One finger frees a locked clamp by pressing this lever, which rocks on a 2.5 mm rivet inside a handle channel 5.8 mm wide. Measure from the rivet. The channel's floor lies 2.1 to 2.3 mm below it from 12 to 18 mm ahead, 8 mm below it 10 mm behind, and 10 mm below it 25 mm behind. The channel's walls end 8.5 mm below the rivet 25 mm behind it, and lower beyond. Above the floor lies a lug, about 5 mm thick, with its underside 0.8 mm above the rivet's height from 10 to 12 mm ahead, and sloping up from there to 2.4 mm above it at 22 mm ahead. When the clamp is locked the lug presses down with about 100 N, and the lever must pass this to the floor as a firm stop. Pressing the tail toward the floor must lift the lug by several millimetres, with at most 80 N at the finger, friction included. Make 100,000 a year, for damp and dirty workshops.

The part is a stop first and a lever second. Its nose is a small trough that lies on the channel's floor with its two rims 0.8 mm above the rivet's height. The lug lands on both rims, so the locking load goes through the trough's walls to the floor and spares the rivet. The nose is 4.2 mm wide.

The rising nose first lifts the lug about 12 mm ahead of the rivet, and the finger presses about 38 mm behind it. Lifting 100 N then takes about 32 N before friction, which leaves room for sticky pivots.

The trough is 5.5 mm wide at the rivet, with 0.15 mm of play a side in the handle. Behind that it widens to a dished tail with a rounded end for the finger, 45.5 mm behind the rivet.

It is pressed from 1.2 mm C45 sheet, pierced 2.7 mm for the rivet, hardened to 42 HRC so that the rims do not dent, and nickel plated.

The part in CadQuery (millimetres):

```python
"""Release lever. The rivet is at LEVER_PIVOT, not at the origin; the nose points to -x, and the channel's floor lies toward -y."""

import cadquery as cq

LEVER_PIVOT = (52.5, -22.4)
JAW_T = 5.5
LEVER_T = 1.2
SIDE_PLAY = 0.15
INSIDE = JAW_T / 2 + SIDE_PLAY  # half the width of the handle channel
LEVER_HOLE_D = 2.7
BARREL_R = 5.75
LEVER_HALF = INSIDE - SIDE_PLAY
NOSE_HALF, STOP_Y = 2.1, -21.6  # the link's lug lands on both rims of the nose
LEVER_ROWS = [(x, back, half, half - 0.2, -12) for x, back, half in [
    (29, -24.8, NOSE_HALF), (41, -24.3, NOSE_HALF),  # nose
    (51.5, -26.3, LEVER_HALF), (63, -27.8, LEVER_HALF), (71.5, -28, LEVER_HALF), (78, -27, LEVER_HALF), (84, -26, 4.2), (91.5, -25.2, 4.2), (99, -23.7, 4.2)]]
LEVER_SIDE = [(30, -30, 0), (30, STOP_Y, 0.8), (44.5, STOP_Y, 6), (52.5, -18.7, 7), (68, -25.2, 23), (84, -20.5, 7), (98.3, -22.3, 1), (98.3, -30, 0)]
LEVER_END = 98
TAIL_L = 10
TAIL_HALF = 4.5


def outline(corners):
    """A block with a side view given by its corners and their radii."""
    block = (
        cq.Workplane("XY", origin=(0, 0, -2 * BARREL_R))
        .polyline([c[:2] for c in corners])
        .close()
        .extrude(4 * BARREL_R)
    )
    for x, y, r in corners:
        if r:
            block = block.edges(cq.selectors.NearestToPointSelector((x, y, 0))).fillet(r)
    return block


def form(rows, wall=0):
    """The outside of a pressed channel, flowing from row to row; with its wall, the room inside."""
    for _ in range(2):
        rows = [rows[0], *([a + (b - a) * t for a, b in zip(p, q)] for p, q in zip(rows, rows[1:]) for t in (0.25, 0.75)), rows[-1]]
    sections = [
        cq.Sketch()
        .rect(abs(back - far) - 2 * wall, 2 * (half - wall))
        .vertices()
        .fillet(r - wall)
        .moved(cq.Location(cq.Plane((x, (back + far) / 2, 0), (0, 1, 0), (1, 0, 0))))
        for x, back, half, r, far in rows
    ]
    wires = [face.outerWire() for section in sections for face in section]
    return cq.Workplane(obj=cq.Solid.makeLoft(wires))


def channel(rows, wall, side, end):
    """A pressed channel, trimmed to its side view, and to a round tail at its end."""
    tail = (
        cq.Workplane("XZ")
        .moveTo(0, -TAIL_HALF)
        .lineTo(end - TAIL_L, -TAIL_HALF)
        .ellipseArc(TAIL_L, TAIL_HALF, -90, 90)
        .lineTo(0, TAIL_HALF)
        .close()
        .extrude(end)
    )
    return form(rows).cut(form(rows, wall)).intersect(outline(side)).intersect(tail)


pivot_hole = (
    cq.Workplane("XY", origin=(*LEVER_PIVOT, -BARREL_R))
    .circle(LEVER_HOLE_D / 2)
    .extrude(2 * BARREL_R)
)
lever = channel(LEVER_ROWS, LEVER_T, LEVER_SIDE, LEVER_END).cut(pivot_hole)

result = lever
```
